- Covers the top and back of a 700 mm wide charger module and closes the cooling duct behind its fins.
- Datum: the module's centre; x across, y to the rear, z up.
- It lies on two end frames: top faces at z = 134, rear faces at y = 125.5, bottom at z = −134. The next layer's frames stand on it at z = 136 and bring up to 500 N, the weight of 51 kg.
- The front panel's edge ends at y = −114. Fin tips reach y = 121.
- Through the top: a connector block 48 × 94 mm at (271, −41); M4 screws at x = ±340, y = −68, −18 and 58; M5 screws at x = ±340, y = −55.5 and 94.5.
- Through the back: M4 screws at x = ±340, z = ±114.
- Outdoors, and handled by installers. The module must stay under 40 kg.
- 4,000 a year, with little money for tools.

Two flat faces at a right angle, and little tool money, call for sheet with one bend. The layer pitch leaves 2 mm above the frames, which sets the thickness. In 5052 aluminium the cover weighs about 1.9 kg; steel would weigh 5.5 kg.

The bend has an inner radius of 2 mm, one thickness. The top starts 0.3 mm behind the panel's edge, and the back runs down to the frames' bottom. Its inner face stays 4.5 mm behind the fin tips, so most of the air has to pass between the fins.

The connector opening is 49 × 95 mm, 0.5 mm clear all round. Screw holes are 4.5 and 5.5 mm. The weight above passes straight through the sheet at the ends into the frames, so the sheet isn't bent by it.

The outer cut edges are broken by 0.3 mm because installers grip them. Powder coat protects it outdoors.

The model, in OpenSCAD:

```openscad
// Duct cover.

$fn = 96;

WIDTH = 700;
HEIGHT = 270;
DEPTH = 260;
SEAM = 0.3;
M4_HOLE = 4.5;
M5_HOLE = 5.5;
SHEET = 2;
EDGE_BREAK = 0.3;
HALF = (HEIGHT - SHEET) / 2;  // the end frames' half height
FRONT_Y = -DEPTH / 2;
BACK_Y = DEPTH / 2 - 2.5;

FRAME_TAB_Y = 114;
SEAT_X = 340;
PIN_Y = -68;
LUG_Y = 20;
LUG_SCREW = 38;
LOCKS = [[0, -55.5], [0, 94.5]];  // screws that clamp each frame to the layer below
BLOCK_X = 271;
BLOCK_Y = -41;
BLOCK_W = 48;
BLOCK_L = 94;
PANEL_LIP = 16;

BEND = 1.5 * SHEET;  // radius of the sheet's middle line
eps = 0.01;

module block(width, length, corner, height) {
    translate([0, 0, -eps])
        linear_extrude(height + 2 * eps)
            offset(r = corner)
                square([width - 2 * corner, length - 2 * corner], center = true);
}

module hole(d) {
    translate([0, 0, -eps])
        cylinder(d = d, h = SHEET + 2 * eps);
}

// The sheet's cross-section, with its long edges broken.
module section() {
    hull() {
        square([WIDTH, SHEET - 2 * EDGE_BREAK], center = true);
        square([WIDTH - 2 * EDGE_BREAK, SHEET], center = true);
    }
}

// Flat sheet that rises from a free end with broken edges.
module flat(length) {
    hull() {
        linear_extrude(length)
            square([WIDTH - 2 * EDGE_BREAK, SHEET - 2 * EDGE_BREAK], center = true);
        translate([0, 0, EDGE_BREAK])
            linear_extrude(length - EDGE_BREAK)
                section();
    }
}

module bend() {
    rotate([90, 0, 90])
        rotate_extrude(angle = 90)
            translate([BEND, 0])
                rotate(90)
                    section();
}

module duct_sheet() {
    top = HALF + SHEET / 2;
    back = BACK_Y - SHEET / 2;
    front = FRONT_Y + PANEL_LIP + SEAM;

    difference() {
        // the installer's hands meet the outer edges
        union() {
            translate([0, front, top])
                rotate([-90, 0, 0])
                    flat(back - BEND - front + eps);
            translate([0, back - BEND, top - BEND])
                bend();
            translate([0, back, -HALF])
                flat(top - BEND + HALF + eps);
        }

        translate([BLOCK_X, BLOCK_Y, HALF])
            block(BLOCK_W + 1, BLOCK_L + 1, 3.5, SHEET);

        for (s = [-1, 1]) {
            for (y = [PIN_Y, LUG_Y - LUG_SCREW, LUG_Y + LUG_SCREW])
                translate([s * SEAT_X, y, HALF])
                    hole(M4_HOLE);

            for (p = LOCKS)
                translate([s * SEAT_X + p[0], p[1], HALF])
                    hole(M5_HOLE);

            for (j = [-1, 1])
                translate([s * SEAT_X, BACK_Y, j * FRAME_TAB_Y])
                    rotate([90, 0, 0])
                        hole(M4_HOLE);
        }
    }
}

duct_sheet();
```
